- The part closes the foot of a door opening in a welded cabinet frame, and the door stands on it.
- It runs between two side members whose inner faces are 1897 mm apart. They are 50 mm high, and its top and bottom must be level with theirs.
- Datum: top front edge, at mid-length.
- A sheet wall is welded flat against its front face.
- The door weighs about 9 kg. It drops over two M5 screw heads that stand up from the sill at ±500 mm, 15.5 mm behind the front face.
- At the door's sides and foot there is a gap of 3 mm, which sag must not visibly upset. Above it there are 10 mm, to lift it off the screw heads.
- Painted after welding; indoor use; 120 a year.

The sill is a long, lightly loaded beam that needs a flat top for the door and a flat front for the wall. A 50 × 50 × 3 mm hollow section in S235 gives both and matches the side members' height. It is sawn to 1897 mm and welded in.

Its second moment of area is 198,000 mm⁴. Taking the door's 90 N at mid-length, it sags 90 × 1897³/(48 × 210,000 × 198,000) = 0.31 mm, and its own 8 kg add about 0.17 mm. Under half a millimetre doesn't show in a 3 mm gap.

The only features are two 7 mm holes in the top wall, at ±500 mm and 15.5 mm behind the front. They take M5 rivet nuts, because the inside of a closed tube can't be reached to hold a nut. The holes are drilled in a jig before welding, and the nuts go in after painting.

The part in build123d (millimetres):

```python
"""Door sill. The origin is the centre of the tube; the datum, its top front edge, lies at y = -25, z = 25."""

from build123d import *

UP = (0, 0, 1)
RIGHT = (1, 0, 0)
SIDES = (-1, 1)
CUT = Mode.SUBTRACT
BELOW = (Align.CENTER, Align.CENTER, Align.MAX)


def facing(way, points):
    """Seats of screws or fittings, with their heads toward way."""
    return [Plane(origin=p, x_dir=(0, way[0], 0) if way[0] else RIGHT, z_dir=way).location for p in points]


def local(place, seats):
    """Seats as the piece that stands at place sees them."""
    return [place.inverse() * seat for seat in seats]


def sunk(seats, depth):
    return [seat * Pos(0, 0, -depth) for seat in seats]


RIVET_NUT = {4: 6, 5: 7}
HALF_W = 1000
KNEE_Y = -335
SHEET = 1.5
IN_X = HALF_W - SHEET
TUBE = 50
WALL = 3
TUBE_R = 2
FLOOR_Z = 100
LOW_Z = FLOOR_Z + TUBE / 2
SPAN_X = IN_X - TUBE
FRONT_Y = KNEE_Y + SHEET + TUBE / 2
DOOR_Z = FLOOR_Z + TUBE
AT_DOOR_SILL = Pos(0, FRONT_Y, LOW_Z)
DOOR_PINS = facing(UP, [(s * 500, KNEE_Y + 17, DOOR_Z) for s in SIDES])  # the door drops over these heads


def bore(seats, d, deep, start=0):
    with Locations(*sunk(seats, start)):
        Cylinder(d / 2, deep, align=BELOW, mode=CUT)


def box_section(w, h, wall):
    with BuildSketch() as s:
        RectangleRounded(w, h, wall + TUBE_R)
        RectangleRounded(w - 2 * wall, h - 2 * wall, TUBE_R, mode=CUT)
    return s.sketch


def along(axis, section, ends, mode=Mode.ADD):
    """Extrudes a section between two values of x, y or z; it is drawn in the other two."""
    plane, sign = {"x": (Plane.YZ, 1), "y": (Plane.XZ, -1), "z": (Plane.XY, 1)}[axis]
    extrude(plane.offset(sign * ends[0]) * section, ends[1] - ends[0], dir=plane.z_dir * sign, mode=mode)


with BuildPart() as p:
    along("x", box_section(TUBE, TUBE, WALL), (-SPAN_X, SPAN_X))
    bore(local(AT_DOOR_SILL, DOOR_PINS), RIVET_NUT[5], WALL)

result = p.part
```
